This part drives a toy steam engine from inside a reamed 9 mm brass cylinder, with steam at 1 bar and 120 C on one side only and oil as the sole help in sealing. Distances are from the cylinder's closed end: a 1.4 mm steam port is centred at 1 mm, the open mouth is at 43.5 mm, and the steel rod's 6 mm long M3 thread begins at 20 mm at the inner end of the 18 mm stroke, pointing toward the closed end. The rod is rigid with the piston and rocks the cylinder from side to side, so the piston must guide as well as seal. A run of 1,000 a year is planned.

Guiding calls for length. At 18 mm it is twice its diameter, and at the inner end of the stroke it still stops 2 mm from the closed end, with the port uncovered. At the outer end it stays 5.5 mm inside the mouth.

It is turned from C360 brass to 8.97 mm. The reamer fixes the bore, so the 0.03 mm clearance is taken off the piston; at the ends of normal tolerances it may grow to 0.07 mm, which costs some steam.

Rings would be fiddly at this size. Instead two grooves, 1 mm wide and 8.2 mm across, hold oil near the steam end. They lie beyond the rod's hole, which is drilled 9 mm deep and tapped M3 for 7 mm, so they do not thin the wall round it.

The part in OpenSCAD (millimetres):

```openscad
// Piston; z runs from its rod end toward the cylinder's closed end.

$fn = 96;

PITCH = 0.5;  // M3
BREAK = 0.3;  // chamfer of turned edges
BORE = 9;
PISTON_D = BORE - 0.03;
PISTON_L = 18;
OIL_GROOVES = [13, 16];
GROOVE_W = 1;
GROOVE_D = 8.2;
ROD_D = 3;
PISTON_TAPPED = 7;
PISTON_DRILLED = 9;

eps = 0.01;

// A hole of that full depth, up from the origin, ending in the drill's point.
module drill(diameter, depth) {
    rotate_extrude()
        polygon([
            [0, -eps],
            [diameter / 2, -eps],
            [diameter / 2, depth],
            [0, depth + 0.3 * diameter]
        ]);
}

// The ring to cut for a groove, from z downward.
module groove(z, diameter, width) {
    translate([0, 0, z - width])
        linear_extrude(width)
            difference() {
                circle(r = diameter);
                circle(d = diameter);
            }
}

module piston() {
    difference() {
        rotate_extrude()
            polygon([
                [0, 0],
                [PISTON_D / 2 - BREAK, 0],
                [PISTON_D / 2, BREAK],
                [PISTON_D / 2, PISTON_L - BREAK],
                [PISTON_D / 2 - BREAK, PISTON_L],
                [0, PISTON_L]
            ]);
        for (z = OIL_GROOVES)
            groove(z, GROOVE_D, GROOVE_W);
        translate([0, 0, -2 * eps])
            cylinder(d = ROD_D, h = PISTON_TAPPED + 2 * eps);
        drill(ROD_D - PITCH, PISTON_DRILLED);
    }
}

piston();
```
